Low on the right flank of a laundry machine, a 100 mm shaft turns at about 1,040 rpm, with its centre 361 mm in from the side and 364 mm above the floor. The side of the frame is open there. Design the cover that keeps hands out.

Measured from the frame's front edge and from the floor:

- The opening runs from 175 to 1,385 mm, between two leg flanges, and up to a side panel whose lower edge is at 450 mm. That panel lies 10 mm further in than the flanges' outer faces.
- The flanges have M8 threads at 80 and 1,480 mm, at heights of 75, 228 and 381 mm.
- Foot plates 25 mm thick lie on the floor, from 0 to 330 mm and from 1,230 to 1,560 mm. The floor is hosed down, so water must run out underneath.
- It comes off for service with hand tools.
- 40 a year.

A flat sheet does this job, because both leg flanges lie in one plane. It is 2 mm DC01, laser-cut and painted, 1,460 x 445 mm over all and about 9.9 kg, so one person can lift it off.

The ends reach to 50 and 1,510 mm, well over the flanges. The top edge at 455 mm overlaps the side panel by 5 mm. At the ends the lower edge lies at 40 mm and clears the foot plates by 15 mm. Between the foot plates, from 335 to 1,225 mm, the sheet reaches down to 10 mm above the floor. A straight edge at 40 mm would let a flat hand under it, and the shaft's surface is only about 435 mm from such an edge, where ISO 13857 asks for 850 mm behind a slot this high. A slot of up to 20 mm needs only 120 mm, so the gaps of 10 and 15 mm keep hands out, with 10 mm to spare at the floor where it is uneven. Water still runs out through the lower gap.

Six 9 mm holes match the threads, with 0.5 mm of play all round for M8 screws. There are no folds; the screwed ends hold the sheet flat against the legs.

The model, in CadQuery:

```python
"""Skirt, drawn lying flat: x runs back from the frame's front edge, y up from the floor, z out from the flank."""

import cadquery as cq

depth = 1560
sill_low = 450
foot_d = 330
tongue_y, floor_gap = foot_d + 5, 10  # between the foot plates the sheet reaches down, to keep hands out
skirt_y, skirt_zs = 80, (75, 228, 381)
sheet_t = 2

outline = [(50, 40), (tongue_y, 40), (tongue_y, floor_gap), (depth - tongue_y, floor_gap), (depth - tongue_y, 40),
           (depth - 50, 40), (depth - 50, sill_low + 5), (50, sill_low + 5)]
d = 9
points = [(y, z) for y in (skirt_y, depth - skirt_y) for z in skirt_zs]

result = (
    cq.Workplane("XY")
    .polyline(outline)
    .close()
    .pushPoints(points)
    .circle(d / 2)
    .extrude(sheet_t)
)
```
